The deck closes the top of a disinfection robot's base, and the lamp column stands on it. Its datum is the centre of its top face, x left and y rearward. Four walls, 346 × 526 mm outside, end in rims that lean in at 45° and seal through foam tape; spilt disinfectant must run off over them. The column's axis is at y = 18: round it lie a 46 mm cable entry, six M6 screws at 87.5 mm radius (50° from x, then every 60°) and six lamp holders at 83 mm (from 20°), each with a 10 mm tail between two M3 screws 20 mm apart, and a 25 mm conduit grommet at 62 mm, 110°. A silicone gasket under the column, 194 mm across, keeps liquid out of all these holes. A foot plate below takes the column's moment, up to 150 N a screw through 12 mm washers. Six 14 mm screw cups with 17 mm rims enter square to the slopes at x ±163.5, 9.5 mm down, y −142, 14 and 191. The lamps run on 230 V, so the deck is earthed through a 6.3 mm push-on tab, welded underneath at x 10, y 228. Two hundred a year.

Water has to leave at the edge, so the deck is a shallow lid: a flat top with four bevels bent down at 45°, 19 mm high, which lap over the walls' rims and press on the tape between. I cut it from one sheet of 1.2 mm DC01. Only the four corner mitres are open after bending; they are welded and ground, and the earth tab is welded on; then the lid is powder coated, with the tab masked.

The sheet doesn't have to be stiff under the column, because it is clamped between the column and the foot plate. At a washer, 150 N on 79 mm² adds only 1.9 MPa of pressure.

All the column's holes are cut in the flat with the outline, which keeps their pattern true. The cup holes in the slopes are 15 mm, half a millimetre free all round, since the cups find their place on the frame below and bending shifts the slopes a little. The cups' rims lap the holes by only 1 mm, metal on paint, and if they lay dry, disinfectant could creep into the base. So each rim is bedded in a bead of neutral-cure silicone when the cups go in. The cups are open on top and their floors are drilled for the screws, so a smear of the same silicone goes under each screw's head, and is renewed whenever the screw has been out.

The model, in FreeCAD:

```python
"""Deck. One sheet, clamped between the column and the foot plate."""

import math
import FreeCAD as App
import Part
from FreeCAD import Vector

SKIN_T = 1.21
CLEAR = {3: 3.4, 4: 4.5, 5: 5.5, 6: 6.6}  # ISO 273, medium
BIG_GROMMET_HOLE = 46
GROMMET_WALL = 2.5
WIDTH, LENGTH = 346, 526
DECK_Z = 384
BEVEL = 19
COS45 = math.cos(math.radians(45))
SKIN_R = 2 * SKIN_T
SETBACK = SKIN_R * math.tan(math.radians(22.5))
RECESS_YS = (-142, 14, 191)
RECESS_D = 14
COLUMN_Y = 18
LAMPS = 6
LAMP_R = 83
LAMP_ANGLE = 20
RIB_ANGLE = LAMP_ANGLE + 180 / LAMPS
PORT_R = 87.5
HOLDER_SCREWS = 20
HOLDER_TAIL = 10
CONDUIT_D = 20
CONDUIT_R = 62
CONDUIT_HOLE = CONDUIT_D + 2 * GROMMET_WALL
SIDES = (1, -1)
ORIGIN, Y_AXIS, Z_AXIS = Vector(0, 0, 0), Vector(0, 1, 0), Vector(0, 0, 1)


def circle_of(r, angles):
    """Places on a circle, each with its x outward."""
    places = []
    for a in angles:
        turn = App.Rotation(Z_AXIS, a)
        places.append(App.Placement(turn.multVec(Vector(r, 0, 0)), turn))
    return places


CONDUIT_AT = circle_of(CONDUIT_R, [RIB_ANGLE + 60])[0].Base
LAMP_ANGLES = [LAMP_ANGLE + k * 360 / LAMPS for k in range(LAMPS)]
RIB_ANGLES = [RIB_ANGLE + k * 360 / LAMPS for k in range(LAMPS)]
LAMP_PLACES, PORT_PLACES = circle_of(LAMP_R, LAMP_ANGLES), circle_of(PORT_R, RIB_ANGLES)
HOLDER_SCREW_XY = [place.multVec(Vector(0, s * HOLDER_SCREWS / 2, 0)) for place in LAMP_PLACES for s in SIDES]
RECESS_PLACES = [App.Placement(Vector(s * (WIDTH - BEVEL) / 2, y, DECK_Z - BEVEL / 2), App.Rotation(Y_AXIS, s * 45))
                 for s in SIDES for y in RECESS_YS]


def outline(corners):
    """A closed outline."""
    points = [Vector(*c) for c in corners]
    return Part.Face(Part.makePolygon(points + points[:1]))


def column_holes():
    """The holes at both ends of the column: its screws, the lamp holders, the lamp leads and the conduit."""
    holes = []
    for d, points in ((BIG_GROMMET_HOLE, [ORIGIN]), (CONDUIT_HOLE, [CONDUIT_AT]),
                      (CLEAR[6], [p.Base for p in PORT_PLACES]),
                      (HOLDER_TAIL + 0.4, [p.Base for p in LAMP_PLACES]), (CLEAR[3], HOLDER_SCREW_XY)):
        for point in points:
            holes.append(Part.makeCylinder(d / 2, 3 * SKIN_T, point + Vector(0, COLUMN_Y, -2 * SKIN_T)))
    return holes


x, y, slope = WIDTH / 2 - BEVEL - SETBACK, LENGTH / 2 - BEVEL - SETBACK, BEVEL / COS45 - SETBACK
deck = Part.makeBox(2 * x, 2 * y, SKIN_T, Vector(-x, -y, -SKIN_T))

edges = []
for turn, out, half in ((0, x, y), (90, y, x), (180, x, y), (270, y, x)):
    bend = App.Placement(ORIGIN, App.Rotation(Z_AXIS, turn)) * App.Placement(Vector(out, 0, -SKIN_R), App.Rotation())
    root = outline([(0, -half, SKIN_T), (0, half, SKIN_T), (0, half, SKIN_R), (0, -half, SKIN_R)])
    edges.append(root.revolve(ORIGIN, Y_AXIS, 45).transformed(bend.toMatrix()))
    near, far = half + 0.75, half + 0.75 + slope * COS45  # the mitres close to a hairline, and are welded and ground
    flap = outline([(0, -near, SKIN_T), (slope, -far, SKIN_T), (slope, far, SKIN_T), (0, near, SKIN_T)])
    flap = flap.extrude(Vector(0, 0, SKIN_T))
    tilted = bend * App.Placement(ORIGIN, App.Rotation(Y_AXIS, 45))
    edges.append(flap.transformed(tilted.toMatrix()))
deck = deck.multiFuse(edges).removeSplitter()

cuts = column_holes()
for place in RECESS_PLACES:
    # the cups' rims are bedded in silicone over these holes
    hole = Part.makeCylinder(RECESS_D / 2 + 0.5, 4 * SKIN_T, Vector(0, 0, -2 * SKIN_T))
    lowered = App.Placement(Vector(0, 0, -DECK_Z), App.Rotation()) * place
    cuts.append(hole.transformed(lowered.toMatrix()))

result = deck.cut(cuts)
Part.show(result)
```
